A 63 kg gas cylinder is strapped to the outside of a 1.5 mm steel cabinet wall, with one strap low and one high. Each strap has 3 mm ears, held by two M8 × 16 screws 290 mm apart on a level line. Drivers change cylinders from outside, so nobody can hold a nut behind the wall.

Design what takes the screws inside. It can be welded to the wall. Above the upper strap's screw line there are 31 mm to the next flange.

The worst load is a 1 g jolt away from the wall: 618 N at the cylinder's middle, 741 mm above its shelf. The straps sit 65 and 550 mm above the shelf. We need 600 a year.

Taking moments about the lower strap, the upper one carries 618 × (741 − 65) / (550 − 65) = 861 N, or about 430 N a screw. The wall alone would offer an M8 thread little more than one pitch.

A length of 40 × 12 flat bar in S235 is enough: sawn to 330 mm, drilled and tapped right through at ±145 mm, and welded behind the wall. After 3 mm of strap and 1.5 of wall, the screw enters it by 11.5 mm, nearly the full thickness, and doesn't stand out behind.

The bar spreads the pull over 330 mm of thin sheet. It rises 20 mm above the screw line, which leaves 11 to the flange. Stock section means that only sawing, drilling and tapping are needed.

The part in build123d (millimetres):

```python
"""Strap bar. Backs the wall, and takes the strap's screws, so that the cylinder is changed from outside."""

from build123d import *

STRAP_WIDTH = 40
STRAP_SPAN = 290
STRAP_BAR = (330, 12)
DOWN = (Align.CENTER, Align.CENTER, Align.MAX)
FLIP = Rot(180, 0, 0)


def holes(places, diameter, depth):
    """Holes down each place's z."""
    with Locations(*places):
        Cylinder(diameter / 2, depth, align=DOWN, mode=Mode.SUBTRACT)


def on(points, z, way=1):
    """Places at height z on a face that looks up (1) or down (-1)."""
    return [Pos(x, y, z) * (Rot() if way > 0 else FLIP) for x, y in points]


length, thick = STRAP_BAR
with BuildPart() as bar:
    Box(length, STRAP_WIDTH, thick, align=DOWN)
    holes(on([(-STRAP_SPAN / 2, 0), (STRAP_SPAN / 2, 0)], 0), 8, thick)

result = bar.part
```
